Design the rod of a small double-acting ram that works half in oil and half in sea water, five a year. The piston is 24 mm long with an M12 thread right through; take its front face as datum. A fork, also M12 with 21 mm of thread, must seat 147.5 mm ahead of it. Between them the rod runs through a 16 mm polyurethane lip seal, a plastic guide and a scraper. With the ram fully in, the scraper's lip comes to 17.5 mm behind the fork's seat. The rod is pushed through the seal from the piston's side, fork end first. It pushes with 7.9 kN and pulls with 6.5 kN, and someone must be able to hold it while fork and piston are tightened.

Both ends of the rod are M12 threads against shoulders, so the shoulders fix the 147.5 mm between fork and piston. The weakest section is the 9.4 mm relief beside each thread, 69 mm²: the full 7.9 kN there gives 114 MPa. That suits 316, which also stands the sea water.

The rod is turned between collet and centre, then the running length is ground to 15.96 mm for the seal.

Spanner flats would cut the seal's lip if they broke the ground surface. They lie instead on a 15 mm neck just behind the fork, 13 mm across and 10 long. A 2 mm cone leads from the neck up to full size, so the lip is spread gently as the rod goes in. Neck and cone take 12 mm, so with the ram fully in the scraper still rides on ground rod.

CAD program (build123d, mm):

```python
"""Piston rod. Piston and clevis go on with a sealing thread lock, the rod held by its flats. These lie on a neck that passes under the seal's lip.
The piston's front face lies at z = 74.5 and the fork's seat at z = -73, so the fork's end points to -z."""

from build123d import *

UNIT_Y = 300
PUSH_ROD = 185
CLEVIS_BACK = 42
FORE_CAP_END = 50
RAM_ROD = 16
STROKE = 69
SOCKET_DEEP = 10
BARREL_AT = FORE_CAP_END - SOCKET_DEEP
PISTON_AT = BARREL_AT + STROKE / 2
ROD_SHOULDER, ROD_FORE_THREAD, ROD_AFT_THREAD = PUSH_ROD + CLEVIS_BACK - UNIT_Y, 19, 22
ROD_NECK, ROD_FLATS, ROD_FLATS_LONG, ROD_LEAD = 15, 13, 10, 2
BOTTOM_UP = (Align.CENTER, Align.CENTER, Align.MIN)


def half_section(*corners):
    """The half section of a turned piece from corners (radius, z); a third number chamfers that corner."""
    points = []
    for before, here, after in zip(corners[-1:] + corners[:-1], corners, corners[1:] + corners[:1]):
        at = Vector(*here[:2])
        points += [at + (Vector(*other[:2]) - at).normalized() * here[2] for other in (before, after)] if len(here) > 2 else [at]
    with BuildSketch(Plane.XZ) as section:
        Polygon(*points, align=None)
    return section.sketch


def groove(radius, floor, start, end):
    """Corners of a square groove, in the order in which a half section meets them."""
    return (radius, start), (floor, start), (floor, end), (radius, end)


stock = 0

with BuildPart() as rod:
    r, relief, neck_end = RAM_ROD / 2 - 0.02 + stock, 4.7, ROD_SHOULDER + ROD_FLATS_LONG
    revolve(half_section((0, ROD_SHOULDER - ROD_FORE_THREAD), (6, ROD_SHOULDER - ROD_FORE_THREAD, 1.2), *groove(6, relief, ROD_SHOULDER - 4, ROD_SHOULDER)[:3], (ROD_NECK / 2, ROD_SHOULDER, 0.3),
                         (ROD_NECK / 2, neck_end), (r, neck_end + ROD_LEAD), (r, PISTON_AT, 0.3), *groove(6, relief, PISTON_AT, PISTON_AT + 4)[1:], (6, PISTON_AT + ROD_AFT_THREAD, 1.2),
                         (0, PISTON_AT + ROD_AFT_THREAD)), Axis.Z)
    with Locations(*[(s * (ROD_FLATS / 2 + 1), 0, ROD_SHOULDER) for s in (-1, 1)]):
        Box(2, RAM_ROD, ROD_FLATS_LONG, align=BOTTOM_UP, mode=Mode.SUBTRACT)

result = rod.part
```
